A gimbal camera is driven on one flank and needs a pivot on the other. Datum: that flank, on the tilt axis, outward positive.

The camera's wall is 2.5 mm thick with a 16 mm hole and four M2 threads on a 26 mm circle. An O-ring lies round the hole, in a step 0.8 mm deep that is open toward the hole. The bearing is a 688 (8 x 16 x 5, inner ring 10.6 outside) and starts at 2.5 mm. The fixed cheek round it, 26 mm across, starts in the same plane. A curved track in the cheek, at 10.7 mm radius, needs a 2 mm pin to end the travel. With the camera level, the pin stands straight below the axis, midway between two of the threads.

A 1.8 mm cable with a 3.5 x 1.2 plug goes through the middle and must be sealed. The camera weighs 0.22 kg; the motor can push the pin with 0.08 N m. 150 a year.

The load is tiny, about 1 N on the bearing and under 9 N while the motor pushes the stop pin, so fits and the cable set the sizes. I turn it from 6061, so that journal, shoulder and pilot share one axis.

The journal is 8.006 mm, a light press for the bearing's inner ring, and 5 mm long. A 5 mm bore passes the plug, whose diagonal is 3.7, and leaves 1.5 mm of wall. At the camera end the bore opens to 6 mm for a rubber cable seal.

A flange of 32 x 2 mm covers the O-ring and takes four countersunk M2 screws. Their threads go through the camera's wall outside the O-ring, so they are set in threadlocker, which seals them. It leaves 0.5 mm to the fixed cheek. A 10 mm shoulder bridges that gap and touches only the bearing's inner ring.

Inboard, a 15.96 mm pilot centres the part in the camera's wall. The stop pin is pressed into the flange at 10.7 mm radius, where 0.08 N m is only 7.5 N.

The model, in CadQuery:

```python
"""Trunnion."""

import cadquery as cq

CLEAR = {2: 2.4, 2.5: 2.9, 3: 3.4, 4: 4.5}
SINK = {2: 4.5, 2.5: 5.6, 3: 6.72}
STOP_D = 2
TILT_PIN = (4, 10.7)
WELL_FLOOR = 2.5
CAMERA_HALF = 43
CAMERA_SIDE = WELL_FLOOR
SIDE_RING = 16
TRUNNION_D, TRUNNION_T, TRUNNION_PILOT, TRUNNION_SCREW = 32, 2, SIDE_RING, 26
BEARING, BEARING_X = (8, 16, 5), CAMERA_HALF + TRUNNION_T + 0.5  # 688
JOURNAL_D = 8.006
TRUNNION_BORE = 5
LOOM_SEAL = (6, 4)


def trunnion_profile():
    seat = BEARING_X - CAMERA_HALF
    pin, end, pilot = JOURNAL_D / 2, seat + BEARING[2], TRUNNION_PILOT / 2 - 0.02
    return [
        (TRUNNION_BORE / 2, end),
        (pin - 0.3, end),
        (pin, end - 0.3),
        (pin, seat),
        (pin + 1, seat),
        (pin + 1, TRUNNION_T),
        (TRUNNION_D / 2, TRUNNION_T),
        (TRUNNION_D / 2, 0),
        (pilot, 0),
        (pilot, 0.3 - CAMERA_SIDE),
        (pilot - 0.3, -CAMERA_SIDE),
        (TRUNNION_BORE / 2, -CAMERA_SIDE),
    ]


trunnion = (
    cq.Workplane("XZ")
    .polyline(trunnion_profile())
    .close()
    .revolve(360, (0, 0, 0), (0, 1, 0))
    .copyWorkplane(cq.Workplane("XY", origin=(0, 0, TRUNNION_T)))
    .polarArray(TRUNNION_SCREW / 2, 45, 360, 4)
    .cskHole(CLEAR[2], SINK[2], 90)
    .copyWorkplane(cq.Workplane("XY", origin=(0, 0, TRUNNION_T)))
    .pushPoints([(TILT_PIN[1], 0)])
    .hole(STOP_D, TRUNNION_T)
    .copyWorkplane(cq.Workplane("XY", origin=(0, 0, -CAMERA_SIDE)))
    .circle(LOOM_SEAL[0] / 2)
    .cutBlind(LOOM_SEAL[1])
)

result = trunnion
```
